Close off the port end of a 2 m observation plane's wing. The foam panel ends in a flat face that lies fore and aft. Its section there has a chord of 158 mm, a flat underside, a greatest thickness of 18.7 mm about 51 mm behind the nose, and a trailing edge 3.1 thick.

A channel opens in that face, 49 mm behind the nose and 8.2 above the underside. Its front and roof follow a circle 10.2 across about that point; behind, it is open to 61 mm from the nose, up to a height of 11.5. Below, it is open until a flush cover, 2 mm thick, closes it after your piece is on. It is empty for 46 mm, and going inboard it runs forward by 2.4°. Use it to locate your piece if you like.

After landing, the plane rests on its skid and one wing tip, leaning about 14°, so this piece touches grass every time. It may add up to 35 mm of span. Our foam doesn't fill edges under about 3 mm. 3,000 a year, plus as many for the other side.

Touching the ground decides the shape: the underside should rise, so that grass meets a slope and not a corner. Moulded bead foam glues to the panel, weighs little and yields when it is knocked.

The cap is 27 mm long and starts with the panel's own section. Four more sections lead outward. The nose moves back 15 mm and the trailing edge forward 20 mm, while the upper surface sinks only about a millimetre. The underside sweeps up by some 12 mm at the thickest place, leaving about 5.5 mm there. The thinning works on what exceeds the trailing edge, so the edge itself stays 3.1 mm thick and the foam fills it.

At the back the slope falls short. The underside of the trailing edge rises only 3.6 mm over the cap's 27 mm, where a lean of 14° takes up 6.7 mm, so the plane comes to rest on the cap's rear outer corner. That corner is therefore rounded to a radius of about 20 mm, seen from above: grass meets a curved edge there, and no point that digs in.

A round peg, 9 mm across and 10 mm long, enters the channel and places the cap roughly. It tapers, and its centre lies 0.2 mm forward, because the channel drifts 0.4 mm forward over that length. It has 0.6 mm of play under the channel's roof, and the cap can turn about it, so line up the outlines at the nose and the trailing edge, and tape them until the glue has set. The mould parts at the root face.

The model, in FreeCAD:

```python
"""Port tip."""

import math
import FreeCAD as App
import Part
from FreeCAD import Vector

DRAFT = 1  # degrees; the peg takes twice as much
CHORD = 158
EDGE_T = 3.1  # all trailing edges, the least that foam fills
WING_TOP = [(0, 5.5), (1.5, 8.6), (9.7, 13.1), (36, 18.3), (92, 15.6), (CHORD, EDGE_T)]  # Clark Y in tangent arcs
WING_CHIN = [(19, 0), (8, 0.8), (2, 2.7), WING_TOP[0]]
TIP_ROWS = [(0, 0, 0, 1), (10, 1.5, 1.2, 0.8), (18, 4.5, 4, 0.56), (24, 9, 10, 0.32), (27, 15, 20, 0.16)]  # x, taken off the nose and the tail, share kept of the thickness beyond EDGE_T; what the tail loses rounds the rear corner, on which the plane rests, to about 20
TIP_PEG_D, TIP_PEG_L = 9, 10
SPAR_Y, SPAR_Z = 49, 8.2


def fair(knots, rows, s):
    """The row at s, on curves that pass through the given rows and never overshoot them."""
    steps = [b - a for a, b in zip(knots, knots[1:])]
    rates = [[(v - u) / h for u, v in zip(a, b)] for a, b, h in zip(rows, rows[1:], steps)]
    slopes = [rates[0], *([2 * p * q / (p + q) if p * q > 0 else 0 for p, q in zip(a, b)] for a, b in zip(rates, rates[1:])), rates[-1]]
    k = min(max(sum(knot <= s for knot in knots) - 1, 0), len(steps) - 1)
    t, h = (s - knots[k]) / steps[k], steps[k]
    return [(1 + 2 * t) * (1 - t) ** 2 * a + t * (1 - t) ** 2 * h * p + t * t * (3 - 2 * t) * b + t * t * (t - 1) * h * q for a, b, p, q in zip(rows[k], rows[k + 1], slopes[k], slopes[k + 1])]


def along_arcs(points, heading):
    """The ends and middles of a run of tangent arcs."""
    found = set(points)
    heading = Vector(*heading)
    for start, end in zip(points, points[1:]):
        a, b = Vector(*start), Vector(*end)
        chord = (b - a).normalize()
        cosine = heading.dot(chord)
        middle = (a + b) * 0.5 + (heading - chord * cosine) * (a.distanceToPoint(b) / 2 / (1 + cosine))
        found.add((round(middle.x, 3), round(middle.y, 3)))
        heading = chord * (2 * cosine) - heading
    return sorted(found)


def clamped_spline(points, start, end):
    """The cubic spline through the points, by chord length, with unit speed along start and end."""
    knots = [0.0]
    for a, b in zip(points, points[1:]):
        knots.append(knots[-1] + a.distanceToPoint(b))
    padded = [knots[0], *knots, knots[-1]]
    start, end = Vector(*start).normalize(), Vector(*end).normalize()

    # each pole is r - s * the next pole
    r, s = points[0] + start * ((knots[1] - knots[0]) / 3), 0.0
    rows = [(r, s)]
    for i in range(1, len(points) - 1):
        a, b, c, d, e = padded[i - 1:i + 4]
        before = (d - c) ** 2 / ((d - b) * (d - a))
        after = (c - b) ** 2 / ((d - b) * (e - b))
        pivot = 1 - before - after - before * s
        r, s = (points[i] - r * before) * (1 / pivot), after / pivot
        rows.append((r, s))
    poles = [points[-1], points[-1] - end * ((knots[-1] - knots[-2]) / 3)]
    for r, s in reversed(rows):
        poles.append(r - poles[-1] * s)
    poles.append(points[0])
    poles.reverse()

    curve = Part.BSplineCurve()
    curve.buildFromPolesMultsKnots(poles, [4] + [1] * (len(points) - 2) + [4], knots, False, 3)
    return curve


def tip_section(x, nose, tail, share):
    """The wing's section, shortened, with its underside swept up toward the top."""
    back, chin = along_arcs(WING_TOP, (0, 1)), along_arcs(WING_CHIN, (-1, 0))

    def moved(y, z):
        face = 0 if y == 0 else 1 if (y, z) in back else -1
        drop = 1.5 * (1 - y / CHORD)
        y = nose + y * (CHORD - nose - tail) / CHORD
        ridge = fair([p[0] for p in back], back, y)[1] - drop + (face - 1) * EDGE_T / 2
        return Vector(x, y, ridge + (z - ridge) * share)

    belly = [(chin[-1][0] + k * (CHORD - chin[-1][0]) / 4, 0) for k in range(5)]
    under = Part.BSplineCurve()
    under.interpolate([moved(*p) for p in belly])
    front = clamped_spline([moved(*p) for p in chin], (0, 0, -1), under.getDN(under.FirstParameter, 1))

    # one smooth curve from the tail over the top, round the nose and back along the belly
    skin = clamped_spline([moved(*p) for p in reversed(back)], (0, -1, 0.21), (0, 0, -1))
    skin.join(front)
    skin.join(under)
    edge = Part.makeLine(moved(*belly[-1]), moved(*back[-1]))
    return Part.Wire([skin.toShape(), edge])


def make_port_tip():
    tip = Part.makeLoft([tip_section(*row) for row in TIP_ROWS], True, False, False, 8)
    peg = Part.makeCone(
        TIP_PEG_D / 2,
        TIP_PEG_D / 2 - TIP_PEG_L * math.tan(math.radians(2 * DRAFT)),
        TIP_PEG_L,
        Vector(0, SPAR_Y - 0.2, SPAR_Z),
        Vector(-1, 0, 0),
    )  # peg into the spar channel
    return tip.fuse(peg)


result = make_port_tip()
Part.show(result)
```
